The base carries a robot arm on its pedestal; 400 a year. Datum: centre of the underside, x to the rear, z up, in mm.

- Pedestal: four M16 on a 274 square.
- First-axis reducer: stands on a face at z = 160, pilot 160, eight M10 from below on a 125 circle. Its turning case, 182 across, comes down to z = 166; the skirt above it, to 210, and a striker 133 out, to 196.
- Cable tube: 48 across, turns on the axis down to z = 132, in a 48 x 62 x 7 lip seal.
- Six cables coil underneath and leave by a 150 square window at x = 182, centred at z = 97.
- Stop dog: slides along y at x = 133, about y = 4, on a floor at z = 150. Foot 54 x 9.5, neck 41; its pads and travel included, it takes 178 of length. A steel bar, 98 x 40 x 15, shuts the slot at y = 93 on two M8 and backs the pad there.

The pads push with 24 kN. The reducer brings up to 1,225 N·m of torque and 3,528 of tilting. Hosed down.

The cables need a hollow base, and the reducer needs a stiff deck above them, so I cast it in ductile iron over one core. The core comes out through the floor opening and the window. Walls are 8 mm, but only 5.5 between the T-slot's foot and the window.

The deck is 19 mm thick under the reducer's face, with the seal's seat bored in the same setting as the pilot. A 190 mm well clears the turning case by 3 mm or more all round. The cone widens from 236 mm at the top to about 286 at the foot, towards the anchors. Over a diagonal, the tilting load puts 3,528 / 0.387 = 9.1 kN on a single anchor.

A box at the rear carries the window and, in its top, the dog's T-slot: 42 mm wide at the mouth and 55 at the foot, so each lip covers 6.5 mm. It is open at one end to let the dog in. Drains keep water out of the well. The top ends at z = 195, 15 mm under the skirt, and the box at 190, 6 mm under the striker.

CAD program (CadQuery, mm):

```python
"""Base."""

import math
import cadquery as cq

STOCK = 3  # on the machined faces of castings
LEAD = 0.5  # lead-in chamfer
PITCH = {3: 0.5, 4: 0.7, 5: 0.8, 6: 1, 8: 1.25, 10: 1.5, 16: 2}  # ISO 261 coarse
CLEAR = {3: 3.4, 4: 4.5, 5: 5.5, 6: 6.6, 8: 9, 10: 11}  # ISO 273 medium
ZERO_PIN = 5  # a gauge pin or blade of this size drops across each joint at its zero
PORT_PITCH = 1
PORT_THREAD = 10


def top(x=0, y=0, z=0):
    return cq.Plane((x, y, z), (1, 0, 0), (0, 0, 1))


def under(x=0, y=0, z=0):
    return cq.Plane((x, y, z), (1, 0, 0), (0, 0, -1))


def near(x=0, y=0, z=0):
    return cq.Plane((x, y, z), (1, 0, 0), (0, -1, 0))


def far(x=0, y=0, z=0):
    return cq.Plane((x, y, z), (1, 0, 0), (0, 1, 0))


def rear(x=0, y=0, z=0):
    return cq.Plane((x, y, z), (0, 1, 0), (1, 0, 0))


def polar(r, angle):
    return r * math.cos(math.radians(angle)), r * math.sin(math.radians(angle))


def spots(face, points):
    return [cq.Plane(face.toWorldCoords(p), face.xDir, face.zDir) for p in points]


def ring(face, d, count):
    """A screw circle: count holes evenly spaced from half a pitch, or one at each angle of a list."""
    angles = count if isinstance(count, list) else [(k + 0.5) * 360 / count for k in range(count)]
    return spots(face, [polar(d / 2, a) for a in angles])


def corners(face, w, h):
    return spots(face, [(i * w / 2, j * h / 2) for i in (-1, 1) for j in (-1, 1)])


def radial(r, angle, z):
    return cq.Plane((*polar(r, angle), z), (0, 0, 1), (*polar(1, angle), 0))


def turned(outline):
    """The solid that an outline of (radius, z) points sweeps about z."""
    return cq.Workplane("XZ").polyline(outline).close().revolve(360, (0, 0, 0), (0, 1, 0)).val()


def rounded(face, w, h, corner):
    return cq.Workplane(face).placeSketch(cq.Sketch().rect(w, h).vertices().fillet(corner))


def flat(face, w, h, corner=10, over=STOCK + 1):
    return rounded(face, w, h, corner).extrude(over)


def bore(face, steps, fits=()):
    """steps: (diameter, depth), widest first; those in fits get a lead-in."""
    line, mouth = [(0, STOCK + 2)], 0
    for d, depth in steps:
        line.append((d / 2 + LEAD * (d in fits), line[-1][1]))
        if d in fits:
            line += [(d / 2 + LEAD, -mouth), (d / 2, -mouth - LEAD)]
        line.append((d / 2, -depth))
        mouth = depth
    return cq.Workplane(obj=turned([*dict.fromkeys(line), (0, -mouth)]).moved(cq.Location(face)))


def holes(faces, d, depth, kind="drill", sink=None):
    """kind: drill, ream, tap, tap through, port; sink: (diameter, depth)"""
    core, thread = d, depth
    if kind == "tap":
        core, depth = d - PITCH[d], depth + 3 * PITCH[d]
    elif kind == "port":
        core, thread = d - PORT_PITCH, PORT_THREAD
    line = [(0, STOCK)]
    if sink:
        line += [(sink[0] / 2, STOCK), (sink[0] / 2, -sink[1]), (d / 2, -sink[1])]
    else:
        line.append((d / 2, STOCK))
    line.append((d / 2, -thread))
    if core < d:
        line += [(core / 2, -thread), (core / 2, -depth)]
    hole = turned([*line, (0, -depth)])
    return cq.Workplane().newObject([hole.moved(cq.Location(p)) for p in faces])


# the J1 reducer
R1_OUTPUT, R1_FACE = 160, 62
R1_OUT_CIRCLE, R1_OUT_SCREW, R1_OUT_SCREWS = 125, 10, 8
DOWEL, DOWEL_LENGTH, DOWEL_CIRCLE, DOWEL_ANGLE = 10, 20, 125, 180  # a diamond pin, pressed into a link: it clocks the link on its pilot
J1_GREASE_AT, GREASE_WAY = (8, 47), 8  # where the grease leaves the J1 reducer's output

TRACK = (42, 178)
TRACK_AT = (133, 4, 150)
TRACK_FOOT = (55, 10)
TRACK_CORNER = 5
TRACK_END = (98, 40, 15)
TRACK_END_SCREWS = (37, 9)
TRACK_END_SCREW = 8
J1_BUFFER = (32, 32, 30)


def track_end_screws(face):
    return spots(face, [(side * TRACK_END_SCREWS[0], -side * TRACK_END_SCREWS[1]) for side in (-1, 1)])


FOOT, FOOT_THICK, FOOT_CORNER = 316, 16, 28
PAD, PAD_THICK, PAD_GAP, PAD_ROUND = 321, 20, 158, 152
ANCHOR_SQUARE, ANCHOR_HOLE, JACK_HOLES, JACK_HOLE, DOWEL_SQUARE = 274, 18, (145, 110), 9, 232
CONE_FOOT, CONE_TOP, BASE_HIGH, BASE_WALL = 286, 236, 195, 8
NOTCH_BACK, NOTCH_WIDE, NOTCH_FLOOR = 103, 62, 122
BOX_END, BOX_WIDE, BOX_HIGH = 182, 194, 190
DECK_UNDER, DECK_TOP, WELL = 141, 164, 190
FLOOR_HOLE, FLOOR_PLATE, FLOOR_SUNK, FLOOR_RING, FLOOR_CIRCLE = 236, 274, 6, 22, 256
WINDOW = (150, 150)
WINDOW_UP = 97
PLATE = (184, 184)
REBATE = 1.4
FLOOR_REBATE = 248
WINDOW_REBATE = (164, 164)
WINDOW_CORNER = 12
REBATE_CORNER = 10
WINDOW_DEEP, WIRE_RAMP = 16, (15, 5)  # the ramp leads the wires of the sockets' top contacts under the deck: length, height
SLEEVE = 50
SLEEVE_BORE = 44
SLEEVE_SEAL = (48, 62, 7)
BASE_CLAMP_AT = (-6, 74)
BASE_CLAMP_PITCH = 54
BOND_BOSS, BOND_SUNK, BASE_BOND_AT = (18, 4), 2, (91, -19)  # an earth lug's boss, faced and left bare: diameter, height
WELL_DRAINS, J1_ZERO_AT = (60, 110), (95, 79)
J1_FACE = 222  # the J1 reducer's mounting face
J1_OUTPUT = J1_FACE - R1_FACE
PLATE_FACE = rear(BOX_END, 0, WINDOW_UP)
PLATE_SCREWS = [(i * (PLATE[0] / 2 - 6), j * 44) for i in (-1, 1) for j in (-1, 1)] + [(i * 44, j * (PLATE[1] / 2 - 6)) for i in (-1, 1) for j in (-1, 1)]
BOX_INSIDE = BOX_WIDE - 2 * BASE_WALL - 4
EARTH_FACE = near(150, -BOX_WIDE / 2 + 1, 48)  # the outside terminal, for the cell's bonding strap
BASE_BOND = under(*BASE_BOND_AT, DECK_UNDER - BOND_BOSS[1])
BASE_CLAMP_FACE = under(*BASE_CLAMP_AT, DECK_UNDER)
BASE_CLAMP_HOLES = [(0, side * BASE_CLAMP_PITCH / 2) for side in (-1, 1)]
TRACK_MOUTH, TRACK_RUN_OUT = far(TRACK_AT[0], TRACK_AT[1] + TRACK[1] / 2, TRACK_AT[2] + J1_BUFFER[2] / 2), 32  # run-out: of the cutters, past the mouth
TRACK_CUT_FACE, TRACK_CUT_LONG = top(TRACK_AT[0], TRACK_AT[1] + TRACK_RUN_OUT / 2, TRACK_AT[2]), TRACK[1] + TRACK_RUN_OUT


def cone_radius(z):
    return CONE_TOP / 2 + (CONE_FOOT / 2 + 1 - CONE_TOP / 2) * (BASE_HIGH - z) / (BASE_HIGH - FOOT_THICK + 1)


J1_OUTLET = far(J1_GREASE_AT[0], cone_radius(DECK_UNDER + 10), DECK_UNDER + 10)


def notch_outline(grow):
    half, back, z = NOTCH_WIDE / 2 + grow, -NOTCH_BACK + grow, NOTCH_FLOOR - grow
    points = [(-half, -CONE_FOOT / 2), (half, -CONE_FOOT / 2), (half, back - 22), (half - 18, back), (18 - half, back), (-half, back - 22)]
    return cq.Wire.makePolygon([cq.Vector(x, y, z) for x, y in points], close=True)


def base_outside():
    """The casting before it is cored."""
    cone = cq.Solid.makeCone(CONE_FOOT / 2 + 1, CONE_TOP / 2, BASE_HIGH - FOOT_THICK + 1, cq.Vector(0, 0, FOOT_THICK - 1))
    block = (
        cq.Workplane(top(z=-STOCK))
        .center((BOX_END + 5 + 40) / 2, 0)
        .rect(BOX_END + 5 - 40, BOX_WIDE + 2)
        .extrude(BOX_HIGH + STOCK, taper=1)
        .faces(">Z").edges("|X").fillet(12)
    )
    foot = rounded(top(z=-STOCK), FOOT, FOOT, FOOT_CORNER).extrude(FOOT_THICK + STOCK, taper=2)
    body = (
        cq.Workplane(obj=cone.rotate(cq.Vector(0, 0, 0), cq.Vector(0, 0, 1), 180))
        .union(block)
        .union(foot)
        .edges("%CIRCLE")
        .filter(lambda e: abs(e.Center().z - FOOT_THICK) < 0.1 and e.radius() > CONE_TOP / 2)
        .fillet(4)
    )
    pads = (
        cq.Sketch()
        .rect(PAD, PAD).vertices().fillet(FOOT_CORNER + 3).reset()
        .rect(PAD_GAP, 2 * PAD, mode="s")
        .rect(2 * PAD, PAD_GAP, mode="s")
        .circle(PAD_ROUND, mode="s")
    )
    body = body.union(cq.Workplane(top(z=-STOCK)).placeSketch(pads).extrude(PAD_THICK + STOCK, taper=2))

    # the notch widens upwards by a draft of 1 degree
    floor = notch_outline(0)
    mouth = floor.offset2D(BASE_HIGH * math.tan(math.radians(1)), "intersection")[0].moved(cq.Location(cq.Vector(0, 0, BASE_HIGH)))
    well = cq.Solid.makeCone(WELL / 2 - 1, WELL / 2, BASE_HIGH - DECK_TOP, cq.Vector(0, 0, DECK_TOP))
    return body.cut(cq.Workplane(obj=cq.Solid.makeLoft([floor, mouth]))).cut(cq.Workplane(obj=well))


def base_core():
    """The room for the harness, with its prints in the floor, the deck and the window"""
    slope = (CONE_FOOT - CONE_TOP) / 2 / (BASE_HIGH - FOOT_THICK)
    core = turned([(0, -30), (FLOOR_HOLE / 2, -30), (FLOOR_HOLE / 2, FLOOR_RING), (CONE_FOOT / 2 - BASE_WALL - 1, FLOOR_RING + 8),
                   (CONE_TOP / 2 - BASE_WALL + slope * (BASE_HIGH - DECK_UNDER + 8), DECK_UNDER - 8), (CONE_TOP / 2 - BASE_WALL - 2, DECK_UNDER),
                   (SLEEVE_BORE / 2, DECK_UNDER), (SLEEVE_BORE / 2, DECK_TOP + 20), (0, DECK_TOP + 20)])
    room = (
        rounded(rear(BOX_END - WINDOW_DEEP, 0, (DECK_UNDER + BASE_WALL + 4) / 2), BOX_INSIDE, DECK_UNDER - BASE_WALL - 4, 8)
        .extrude(-110)
        .cut(cq.Workplane("XY").circle(CONE_FOOT / 2).extrude(FLOOR_RING + 8))
    )
    window = rounded(rear(BOX_END - WINDOW_DEEP, 0, WINDOW_UP), *WINDOW, WINDOW_CORNER).extrude(51)
    ramp = (
        cq.Workplane(near(BOX_END - WINDOW_DEEP, 0, DECK_UNDER))
        .polyline([(-WIRE_RAMP[0], 0), (0, 0), (0, WIRE_RAMP[1])]).close()
        .extrude(WINDOW[0] / 2, both=True)
    )
    boss = cq.Workplane(BASE_BOND).circle(BOND_BOSS[0] / 2).extrude(-BOND_BOSS[1] - 1)
    notch = cq.Solid.extrudeLinear(notch_outline(BASE_WALL), [], cq.Vector(0, 0, BASE_HIGH))
    return cq.Workplane(obj=core).union(room).union(window).union(ramp).cut(boss).cut(cq.Workplane(obj=notch))


base = base_outside().cut(base_core())

# tooling: holds the casting while its foot is milled
base = base.cut(holes(ring(under(z=DECK_UNDER), R1_OUT_CIRCLE, 4), 8, DECK_TOP - DECK_UNDER + 1))

# foot
base = (
    base.cut(flat(under(), PAD + 100, PAD + 70, 31.5, STOCK + 4))
    .cut(bore(under(), [(FLOOR_PLATE + 1, FLOOR_SUNK), (FLOOR_REBATE, FLOOR_SUNK + REBATE)]))
    .cut(holes(ring(under(z=FLOOR_SUNK), FLOOR_CIRCLE, 6), 5, 10, "tap"))
    .cut(holes(ring(under(z=DECK_UNDER), R1_OUT_CIRCLE, R1_OUT_SCREWS), CLEAR[R1_OUT_SCREW], J1_OUTPUT - DECK_UNDER + 1, sink=(18, 2)))
    .cut(holes(corners(under(), ANCHOR_SQUARE, ANCHOR_SQUARE), ANCHOR_HOLE, PAD_THICK + 1))  # M16 anchors
    .cut(holes(corners(under(), 2 * JACK_HOLES[0], 2 * JACK_HOLES[1]) + corners(under(), 2 * JACK_HOLES[1], 2 * JACK_HOLES[0]), JACK_HOLE, PAD_THICK + 1))
    .cut(holes(corners(under(), DOWEL_SQUARE, DOWEL_SQUARE)[1:3], 8, PAD_THICK + 2, "ream"))
    .cut(holes([BASE_BOND], 6, 12, "tap", (BOND_BOSS[0] + 2, BOND_SUNK)))
)

# top
base = (
    base.cut(bore(top(z=DECK_TOP), [(R1_OUTPUT, DECK_TOP - J1_OUTPUT), (SLEEVE_SEAL[1], DECK_TOP - J1_OUTPUT + SLEEVE_SEAL[2]), (SLEEVE, DECK_TOP - DECK_UNDER + 1)],
                  (R1_OUTPUT, SLEEVE_SEAL[1])))
    .cut(holes(ring(top(z=J1_OUTPUT), DOWEL_CIRCLE, [-DOWEL_ANGLE]), DOWEL, DOWEL_LENGTH / 2 + 1, "ream"))
    .cut(holes([top(*J1_GREASE_AT, J1_OUTPUT)], GREASE_WAY, J1_OUTPUT - J1_OUTLET.origin.z + 4))
    .cut(holes([top(*J1_ZERO_AT, BOX_HIGH)], ZERO_PIN, 10, "ream"))
)

# track, with the foot of its T-slot, and its mouth
base = (
    base.cut(flat(TRACK_CUT_FACE, TRACK[0], TRACK_CUT_LONG, TRACK_CORNER, BASE_HIGH - TRACK_AT[2] + 1))
    .cut(flat(TRACK_CUT_FACE, TRACK_FOOT[0], TRACK_CUT_LONG, 25 / 2, TRACK_FOOT[1]))
    .cut(flat(TRACK_MOUTH, TRACK_END[0] + 20, TRACK_END[1] + 8, 10, 9))
    .cut(holes(track_end_screws(TRACK_MOUTH), TRACK_END_SCREW, 12.5, "tap"))
)

# back
base = (
    base.cut(flat(PLATE_FACE, BOX_WIDE + 60, BOX_HIGH + 60, 31.5, STOCK + 4))
    .cut(holes(spots(PLATE_FACE, PLATE_SCREWS), 5, 10, "tap"))
    .cut(flat(rear(BOX_END - REBATE, 0, WINDOW_UP), *WINDOW_REBATE, REBATE_CORNER, REBATE + 0.5))
)

# side
base = base.cut(holes([EARTH_FACE], 6, 12, "tap through", (16, 1)))

# jig
base = (
    base.cut(holes([J1_OUTLET], 8, J1_OUTLET.origin.y - J1_GREASE_AT[1], "port"))
    .cut(holes([radial(cone_radius(DECK_TOP + 4), a, DECK_TOP + 4) for a in WELL_DRAINS], 8, cone_radius(DECK_TOP + 4) - WELL / 2 + 3))
    .cut(holes(spots(BASE_CLAMP_FACE, BASE_CLAMP_HOLES), 4, 10, "tap"))
)

result = base
```
